A small parallel gripper lifts a full cosmetic cup by its rim. Two opposed fingers hold each cup and there are two cups, so we need 160 a year.

Datum: the cup's axis, at the underside of the closed gripper jaws.
- Each jaw reaches from 3 to 25 mm out, with M3 threads at 9 and 19.
- The cup's rim is 75 mm in diameter and lies 9 to 14 mm below the datum. The body under it is 68 mm.
- The nest's top is 20 below.

Each jaw opens by 4 mm and closes with 15 N from a spring. An open cup weighs about 45 g. The finger must centre the cup, carry it even if grip is lost, and touch neither ring nor sponge on top. Wet foundation may get on it.

An angle folded from 1.5 mm stainless sheet is enough for 15 N. One leg screws under the jaw through two 3.4 mm holes; the other hangs outside the rim. At 160 a year, laser and one bend need no tool of their own.

The hanging leg has a window 20 wide, from 8 to 14.5 down. On a cup, its inner face is 36.1 from the axis, so the 37.5 rim enters by 1.4: the window's sides centre the cup, and its sill lies 0.5 under the rim and carries it. The body, at 34, stays 2 clear.

With the jaws fully shut and no cup, the leg is 1 mm further in, at 35.1. Were it at 36.1 there, the jaws would reach the shut end of their stroke just as the window touches the rim, which would leave the spring no travel to press on the cup. At 35.1 the jaws stop on the rim 1 short of their end, so the spring's 15 N grips the cup. Opened by 4, the finger clears the rim by 1.6.

The leg ends at 18.5, which leaves 1.5 above the nest. Closing force bends the 30 mm wide sheet with about 0.16 N m, or 14 N/mm². Tumbling takes the sharp edge off the window.

The model, in CadQuery:

```python
"""Gripper finger. Drawn upside down, as it is folded. The cup's rim enters its window: the sides centre the cup, and the sill lies under the rim."""

import math
import cadquery as cq

CLEARANCE = {3: 3.4, 4: 4.5, 5: 5.5, 6: 6.6, 8: 9, 10: 11, 12: 13.5}
SHEET = 1.5

DIAL_Z = 866
NEST_T = 10
CUP_RIM = 75
CUP_RIM_H = 5
CUP_H = 25
LID_T = 8
LID_RISE = 23
CUP_Z = DIAL_Z + NEST_T
SUCKER_H = 18
GRIP_H = 15
GRIP_JAW, FINGER_SCREWS = (3, 25), [(9, 0), (19, 0)]  # from the cup's axis, closed
FINGER_W, FINGER_WINDOW, FINGER_SILL = 30, 20, 4
GRIP_SPARE = 1  # the jaws stop on the rim so far short of their shut end, and the spring grips the cup
PICK_PLATE_Z = CUP_Z + LID_RISE + LID_T + SUCKER_H

inside, rim = math.sqrt(CUP_RIM**2 - FINGER_WINDOW**2) / 2 - GRIP_SPARE, PICK_PLATE_Z - GRIP_H - CUP_Z - CUP_H
sill = rim + CUP_RIM_H + 0.5
reach = inside + SHEET
height = sill + FINGER_SILL

# The folded sheet, inside radius SHEET
part = (
    cq.Workplane("XZ")
    .moveTo(GRIP_JAW[0], 0)
    .lineTo(reach - 2 * SHEET, 0)
    .tangentArcPoint((reach, 2 * SHEET), relative=False)
    .lineTo(reach, height)
    .lineTo(inside, height)
    .lineTo(inside, 2 * SHEET)
    .tangentArcPoint((inside - SHEET, SHEET), relative=False)
    .lineTo(GRIP_JAW[0], SHEET)
    .close()
    .extrude(FINGER_W / 2, both=True)
)

window = (
    cq.Workplane("YZ", origin=(inside, 0, 0))
    .center(0, (rim - 1 + sill) / 2)
    .rect(FINGER_WINDOW, sill - (rim - 1))
    .extrude(SHEET)
)
screws = cq.Workplane("XY").pushPoints(FINGER_SCREWS).circle(CLEARANCE[3] / 2).extrude(SHEET)

result = part.cut(window).cut(screws)
```
